On the outside of a toy robot's left upper arm an opening is closed by a coloured cap, 200,000 a year, that children will try to prise off. From the elbow's axis at the arm's lower rim, with x outward, z up and the arm's seam at y = 0, the arm is an egg of radius 17.5 and half height 21.6 centred at z = 17.6, and seen along y the opening's edge runs through (5.2, 36), (3.6, 28), (3.4, 20.6), (1.8, 18.6), (2, 12), (4.6, 10.2), (7.6, 7.8), (9.1, 4.2) and (10.5, 2.3); away from the seam the opening widens by 0.6° of draft. Inside, a 3.4 mm peg crosses the seam along y at x = -8.4, z = 20.5, and two posts at x = -2.2 end 0.95 either side of the seam; the cap goes on from behind, before the arm's rear half closes.

A cap that clips in from outside can be prised out, so this one is hung from inside. A fin 1.6 mm thick at its free end reaches back from the crown to the peg, and a 3.65 mm hole slides onto it from behind. Once the arm is closed, the cap cannot come off without opening the screws. The two posts steady the fin. Draft thickens the fin to 2.1 mm where it meets the crown's 1.6 mm wall; at 1.3 times the wall, it would leave a sink mark in plain sight on the crown's disc. A line 2.5 mm wide and 0.5 mm deep, engraved down the disc over the fin, takes the mark into its floor and hides it. The wall under the line is still 1.1 mm thick.

The shell is coloured ABS with walls of about 1.6 mm. It follows the arm's egg but stands 0.3 mm proud, which hides small mismatches, and its edge keeps 0.17 mm from the stepped opening at the seam and, with the opening's draft, 0.35 mm at the arm's front and back. The steps also stop it from turning.

The crown is a shallow disc in a raised ring about 25 mm across, with a V-shaped line over its upper half that leaves no thin lip. The mould parts along the stepped edge; a side pin forms the fin's hole.

CAD program (build123d, mm):

```python
"""Shoulder cap."""

import math
from build123d import *

LEFT, RIGHT = 1, -1
X, Y, Z = Vector(1, 0, 0), Vector(0, 1, 0), Vector(0, 0, 1)
wall = 1.6
pin_draft = 0.6
inside_r = wall / 2
line_width = 0.6
egg_r = 17.5
egg_height = 21.6
egg_z = 17.6
cap_edge = [(6.2, 44), (5.2, 36), (3.6, 28), (3.4, 20.6), (1.8, 18.6), (2, 12), (4.6, 10.2), (7.6, 7.8), (9.1, 4.2), (10.5, 2.3), (24, 2.3), (24, 44)]
cap_z, crown_z, crown_r, cap_line_r = 21, 19.4, 12.4, 15.6
cap_line_floor = [(7.6, crown_z + 2), (8.3, 29), (10.7, 36)]
fin_line_width, fin_line_length, fin_line_depth = 2.5, 18, 0.5  # wider than the fin's root, which is 2.1 thick
cap_peg = (-8.4, 20.5)
cap_peg_d = 3.4
VIEWS = {"x": (Plane.YZ, 1), "y": (Plane.XZ, -1), "z": (Plane.XY, 1)}


def tan(angle):
    return math.tan(math.radians(angle))


def box_outline(x0, x1, y0, y1):
    return [(x0, y0), (x1, y0), (x1, y1), (x0, y1)]


def shifted(points, by, closed=True):
    """A line of points moved sideways, to the right of its way, with mitred corners."""
    spots, moved = [Vector(*p) for p in points], []
    for k, spot in enumerate(spots):
        before = spot - spots[k - 1] if closed or k else spots[1] - spot
        after = spots[(k + 1) % len(spots)] - spot if closed or k < len(spots) - 1 else before
        a, b = before.normalized().cross(Z), after.normalized().cross(Z)
        spot += (a + b) * (by / (1 + a.dot(b)))
        moved.append((spot.X, spot.Y))
    return moved


def grown(outline, by):
    area = sum(a[0] * b[1] - a[1] * b[0] for a, b in zip(outline, outline[1:] + outline[:1]))
    return shifted(outline, math.copysign(1, area) * by)


def prism(axis, outline, start, end, taper=0, radius=0):
    """An outline seen along the axis, drawn from start to end; it shrinks by taper on the way."""
    plane, sign = VIEWS[axis]
    shrink = abs(end - start) * tan(taper)
    with BuildPart() as part:
        for at, inset in [(start, 0), (end, shrink)][: 2 if taper else 1]:
            with BuildSketch(plane.offset(sign * at)) as sketch:
                Polygon(*grown(outline, -inset), align=None)
                if radius:
                    fillet(sketch.vertices(), radius)
        if taper:
            loft(ruled=True)
        else:
            extrude(amount=end - start, dir=plane.z_dir * sign)
    return part.part.solid()


def pin(at, way, d, length, widen=0):
    """A round pin, d across at its start, that widens by an angle."""
    plane = Plane(at, z_dir=way)
    if widen:
        return Solid.make_cone(d / 2, d / 2 + length * tan(widen), length, plane)
    return Solid.make_cylinder(d / 2, length, plane)


def turned(profile, corners=(), radius=inside_r):
    """A profile of (radius, z) turned about z; those of its points that are listed as corners are rounded."""
    with BuildPart() as part:
        with BuildSketch(Plane.XZ) as sketch:
            Polygon(*profile, align=None)
            if corners:
                fillet([sketch.vertices().sort_by_distance(corner)[0] for corner in corners], radius)
        revolve()
    return part.part.solid()


def joined(first, *others):
    return Compound(first.fuse(*others).solids())


def common(first, second):
    return Compound([solid for found in first.intersect(second) for solid in found.solids()])


def egg(inset=0):
    """The upper arm's rounded body; its floor is slightly conical, for draft."""
    with BuildPart() as part:
        with BuildSketch(Plane.XZ):
            with Locations((0, egg_z)):
                Ellipse(egg_r - inset, egg_height - inset)
            Polygon((0, inset), (20, inset + 0.7), (20, 50), (0, 50), align=None, mode=Mode.INTERSECT)
        revolve()
    return part.part.solid()


def cap_opening(grow=0):
    return prism("y", grown(cap_edge, grow), -25, 25)


def about_cap(profile):
    """A profile of (radius, x) turned about the shoulder cap's axis."""
    return Plane((0, 0, cap_z), x_dir=(0, 1, 1), z_dir=X).location * turned(profile)


def cap_body(side, inset=0):
    """The left cap has a flat round crown in a ring; the right arm's, not made here, is a plain dome."""
    shape = egg(inset - 0.3)
    if side == RIGHT:
        return shape
    lower = Pos(0, 0, crown_z - cap_z)
    shape = common(shape, lower * about_cap([(0, 14.8 - inset), (crown_r - 2, 13.7 - inset), (crown_r, 13.6 - inset), (20, 11.8 - inset), (20.5, -20), (0, -20)]))
    return shape if inset else joined(shape, lower * about_cap([(crown_r - 1.9, 11), (crown_r - 1.7, 14.4), (crown_r - 0.6, 14.5), (crown_r, 13.9), (crown_r + 0.1, 11)]))


def hanger(x0, x1):
    """The fin that hangs on the peg in the upper arm."""
    return prism("x", box_outline(-0.8, 0.8, cap_peg[1] - 3.6, cap_peg[1] + 3.6), x0, x1, -pin_draft)


def hanger_hole(length=6):
    return pin((cap_peg[0], -1.5, cap_peg[1]), Y, cap_peg_d + 0.25, length)


def cap_line():
    """The line over the crown: a V, whose floor runs out square to the cap's axis and leaves no lip."""
    with BuildPart() as line:
        with BuildSketch(Plane.XZ):
            with BuildLine():
                floor = ThreePointArc(*cap_line_floor)
                Polyline(floor @ 1, (egg_r, cap_line_floor[-1][1]), (egg_r, cap_line_floor[0][1]), floor @ 0)
            make_face()
        extrude(amount=egg_r, both=True)
        add(pin((0, 0, crown_z), X, 2 * cap_line_r - line_width, 20), mode=Mode.SUBTRACT)
    return line.part


def fin_line():
    """The line down the disc that hides the fin's sink mark; its floor follows the disc."""
    half, reach = fin_line_width / 2, fin_line_length / 2
    with BuildPart() as groove:
        add(prism("x", box_outline(-half, half, crown_z - reach, crown_z + reach), 13, 15, -pin_draft))
        add(cap_body(LEFT, fin_line_depth), mode=Mode.SUBTRACT)
    return groove.part


with BuildPart() as cap:
    add(cap_body(LEFT))
    add(common(egg(-0.7), prism("y", [(1, 18.3), (1, 12.4), (7.4, 13), (7.4, 17.7)], -25, 25)))
    add(cap_line(), mode=Mode.SUBTRACT)
    add(fin_line(), mode=Mode.SUBTRACT)
    add(cap_body(LEFT, wall), mode=Mode.SUBTRACT)
    add(cap_opening(-0.15), mode=Mode.INTERSECT)
    add(hanger(cap_peg[0] - 3.5, 13.6))
    add(hanger_hole(), mode=Mode.SUBTRACT)

result = cap.part
```
